Two flight batteries, 3.04 kg together, lie on a flat tray in an aircraft's nose. The tray's rear end is bonded to the rim of a frame at station 530. Its front end needs a support at station 363, and that is your part. Stations are millimetres aft of the nose tip; heights are from the sill, the fuselage's widest line.

- The tray's underside is 8 mm below the sill. The batteries are 146 mm wide and centred at station 400.
- The belly's inside is about 97 mm out each side at the sill, leans in 1.5° a side and rounds into a floor 100 mm down.
- The nose joint ends at station 360, and a turning camera mount starts at 373.
- A 4 mm air hose runs fore and aft, 71 mm to the right and 55 mm down.

Design for 5 g on landing. One per aircraft, 60 a year.

With the batteries centred at 400, the front support takes 130/167 of their weight: about 116 N at 5 g. The belly is thin, so that load should reach it along a long edge and not at points.

A flat hoop of 3 mm plywood, laser-cut, does this and fits the short space ahead of the camera mount. Its outer edge follows the belly's sides and floor and is bonded all along. The outline is taken at the hoop's front face, where the belly is narrower, so a square-cut edge goes in without trimming.

The top is a straight bar 22 mm deep, on which the tray lies. Over an opening of about 170 mm, the load, spread over the batteries' 146 mm, bends it with 2.8 N m, or roughly 12 MPa, modest for plywood on edge. Below the bar only a rim of about 10.7 mm remains, its inner edge 12 mm in from the belly's outside. The large window saves weight and passes the air hose.

The model, in OpenSCAD:

```openscad
// Pack frame. Carries the battery tray's front end on the belly's sides and floor.
//
// The hoop is drawn flat: x points to the aircraft's left, y up from the sill, and z forward from station 363.
// The hull's own points have y aft from the nose tip and z up from the sill.

$fn = 96;

BOND = 0.12;  // glue line
PLY = 3;
// station, half width, top, bottom, widest height, upper fullness, lower fullness
HULL = [
    [0, 12, -46, -70, -58, 2.0, 2.0],
    [100, 46, 7, -90, -46, 2.1, 2.3],
    [190, 70, 49, -97, -30, 2.4, 2.7],
    [270, 86, 76, -100, -9, 2.6, 3.0],
    [330, 95, 92, -101, 0, 2.7, 3.3],
    [500, 105, 121, -103, 0, 2.9, 4.4],
    [630, 105, 135, -104, 0, 3.0, 5.6],
    [850, 105, 142, -105, 0, 3.0, 7.0],
    [1100, 105, 142, -105, 0, 3.0, 7.0],
    [1450, 105, 141, -105, 0, 3.0, 7.0],
    [1790, 105, 131, -105, 0, 3.0, 7.0],
    [1835, 105, 129, -105, 0, 3.0, 7.0],
    [1925, 105, 125, -105, -34, 3.1, 5.4],
    [2100, 102, 106, -104, -34, 2.8, 4.4],
    [2300, 86, 69, -99, -34, 2.4, 3.0],
    [2485, 54, 20, -88, -34, 2.0, 2.0],
];
DRAFT = 1.5;
HULL_SKIN = 1.1;
BATTERY_Z = -8;
PACK_FRAME_Y = 363;
PACK_FRAME_BAR = 22;
PACK_FRAME_RIM = 12;
SEAT = HULL_SKIN + BOND;

function rate(rows, i) = (rows[i + 1] - rows[i]) / (rows[i + 1][0] - rows[i][0]);

function slope(rows, i) =
    let (p = rate(rows, max(i - 1, 0)), q = rate(rows, min(i, len(rows) - 2)))
    [for (j = [0 : len(p) - 1]) p[j] * q[j] > 0 ? 2 * p[j] * q[j] / (p[j] + q[j]) : 0];

// The row at a station, on curves that pass through the given rows and never overshoot them.
function faired(rows, at) =
    let (
        k = max([for (i = [0 : len(rows) - 2]) if (i == 0 || rows[i][0] <= at) i]),
        h = rows[k + 1][0] - rows[k][0],
        t = (at - rows[k][0]) / h
    )
    (1 + 2 * t) * pow(1 - t, 2) * rows[k]
    + t * pow(1 - t, 2) * h * slope(rows, k)
    + t * t * (3 - 2 * t) * rows[k + 1]
    + t * t * (t - 1) * h * slope(rows, k + 1);

// A point on the lower half; the angle runs from the left edge (0) to the right (180).
function hull_surface(y, angle) =
    let (
        row = faired(HULL, y),
        half = row[1],
        mid = row[4],
        high = row[3] - mid,
        n = row[6],
        c = cos(angle),
        s = sin(angle),
        r = pow(pow(abs(c), n) + pow(abs(s), n), -1 / n)
    )
    [(half - tan(DRAFT) * abs(high) * r * s) * r * c, y, mid + high * r * s];

function hull_normal(y, angle) =
    let (
        around = hull_surface(y, angle + 0.05) - hull_surface(y, angle - 0.05),
        along = hull_surface(y + 0.02, angle) - hull_surface(y - 0.02, angle),
        n = cross(around, along)
    )
    n / norm(n);

// The same point on a surface that lies inset under the skin's outside, as [x, z].
function hull_point(y, angle, inset = 0) =
    let (
        point = hull_surface(y, angle),
        n = hull_normal(y, angle),
        across = [n[0], angle > 0 && angle < 180 ? n[2] : 0]
    )
    [point[0], point[2]] - across * (inset / (across * across));

function hull_arch(y, inset = 0) =
    [for (k = [0 : 2 * $fn]) hull_point(y, 180 * k / (2 * $fn), inset)];

module plate(thickness = PLY) {
    linear_extrude(height = thickness, center = true)
        children();
}

// The belly's section, cut off level at a height.
module belly(y, inset, top) {
    difference() {
        polygon(hull_arch(y, inset));
        translate([-120, top])
            square(240);
    }
}

module window() {
    belly(PACK_FRAME_Y, PACK_FRAME_RIM, BATTERY_Z - PACK_FRAME_BAR);
}

module hoop() {
    difference() {
        belly(PACK_FRAME_Y - PLY / 2, SEAT, BATTERY_Z);
        window();
    }
}

plate()
    hoop();
```
